This shaft takes 8.1 N m at 1,750 rpm from a motor coupling and drives a 40-tooth bronze wheel at 40:1, 16 hours a day in polyglycol oil; 2,000 are needed a year. Measured along it from the wheel's axis, which crosses 76.2 mm away, the back faces of two 31306 bearing cones (30 mm bore, 19 mm wide) stand 65.75 mm to either side, a 25 mm lip seal runs from 103.5 to 110.5 mm, a coupling hub with a 22.25 mm bore and a 3/16 in key, 28 mm long, sits from 134 to 162 mm, and the motor's shaft begins at 182 mm. The wheel's pitch circle is 121.3 mm, and it pushes back with 4,000 N along the shaft, in either direction, and 1,450 N across it; the shaft enters through a 72 mm bore.

With 40 teeth, 40:1 takes a single start. The wheel's pitch circle leaves the worm 31.1 mm, and the 9.525 mm axial pitch gives a 5.6° lead angle.

The thread slides at 2.9 m/s under load, so the flanks must be hard and smooth. The worm is turned and threaded from 42CrMo4 bar and nitrided, then its seats are ground and its flanks polished. It is cylindrical, which ordinary thread tooling can cut.

The thread is 64 mm long with tapered ends. Beyond it, 23.1 mm necks lie just below the 23.5 mm root, so the threading tool runs out freely. The shaft then rises to 37.2 mm shoulders, which pass the thrust to the bearing cones.

At mid-span the 1,450 N bends the shaft with 55 N m over about 150 mm, and the thrust at the thread adds 31 N m. On the root's 1,280 mm³ that is 67 MPa of bending.

Diameters step down from 30 to 25 to 22.225 mm toward the coupling, so bearing, seal and hub go on in turn.

The model, in CadQuery:

```python
"""Worm."""

from math import hypot, pi, radians, tan
import cadquery as cq

CENTRES = 76.2
LEAD = 9.525
TEETH = 40
PRESSURE = 20
MODULE = LEAD / pi
WHEEL_R = MODULE * TEETH / 2
WORM_R = CENTRES - WHEEL_R
WORM_TIP, WORM_ROOT, WORM_LEN, WORM_GAP = WORM_R + MODULE, WORM_R - 1.25 * MODULE, 64, 2
WORM_BRG = (30, 72, 20.75)
WORM_BRG_Y = 65.75
IN_SEAL = (25, 47, 7)
TIGHT_FIT = 0.02
MOTOR_Y = 236  # motor face from the output axis
SHAFT_D = 22.225
SHAFT_OUT = 54
KEY = 4.76
KEY_L = 28
KEY_FLOOR = 8.47
HUB_GAP = 20
CENTRE_DEPTH, CENTRE_R = 4, 2.3  # 60 degree centre holes
MOTOR_HUB_Y = MOTOR_Y - SHAFT_OUT
WORM_END = MOTOR_HUB_Y - HUB_GAP


def eased(points):
    """A closed outline in which each corner (r, z, c) has a chamfer of c."""
    out = []
    for before, p, after in zip([points[-1], *points], points, [*points[1:], points[0]]):
        if len(p) == 2:
            out.append(p)
            continue
        for q in (before, after):
            f = p[2] / hypot(q[0] - p[0], q[1] - p[1])
            out.append((p[0] + (q[0] - p[0]) * f, p[1] + (q[1] - p[1]) * f))
    return out


def turned(points):
    """A body of revolution about z, with chamfers."""
    return cq.Workplane("XZ").polyline(eased(points)).close().revolve(360, (0, 0, 0), (0, 1, 0))


def keyseat(floor, at, length, width):
    """A round-ended keyseat on the +x side of a shaft along z."""
    return cq.Workplane("YZ", origin=(floor, 0, at)).slot2D(length, width, 90).extrude(10)


def mirrored(points):
    return [(r, -z, *c) for r, z, *c in points[::-1]] + points


JOURNAL, JOURNAL_END, NECK, WORM_LAND_END = (WORM_BRG[0] + TIGHT_FIT) / 2, WORM_BRG_Y + 20, WORM_ROOT - 0.2, 112
WORM = [(0, CENTRE_DEPTH - JOURNAL_END), (CENTRE_R, -JOURNAL_END), *mirrored([(WORM_TIP, WORM_LEN / 2 - 7), (NECK, WORM_LEN / 2), (NECK, 48), (WORM_TIP, 58), (WORM_TIP, WORM_BRG_Y, 0.5), (JOURNAL, WORM_BRG_Y), (JOURNAL, JOURNAL_END, 0.8)]),
        (IN_SEAL[0] / 2, JOURNAL_END), (IN_SEAL[0] / 2, WORM_LAND_END), (SHAFT_D / 2, WORM_LAND_END + 4), (SHAFT_D / 2, WORM_END, 0.8), (CENTRE_R, WORM_END), (0, WORM_END - CENTRE_DEPTH)]
WORM_KEY_AT = WORM_END - KEY_L / 2 - 2

mouth = WORM_GAP / 2 + (WORM_TIP + 0.5 - WORM_ROOT) * tan(radians(PRESSURE))
groove = [(WORM_ROOT, WORM_GAP / 2), (WORM_TIP + 0.5, mouth), (WORM_TIP + 0.5, -mouth), (WORM_ROOT, -WORM_GAP / 2)]
helix = cq.Wire.makeHelix(LEAD, LEAD, WORM_R)
turn = cq.Workplane("XZ").polyline(groove).close().sweep(helix, isFrenet=True, transition="transformed")

worm = turned(WORM).rotate((0, 0, 0), (0, 0, 1), 180)
for k in range(-4, 4):  # one start, right hand
    worm = worm.cut(turn.translate((0, 0, (k + 0.25) * LEAD)))
worm = worm.cut(keyseat(KEY_FLOOR, WORM_KEY_AT, KEY_L, KEY))

result = worm
```
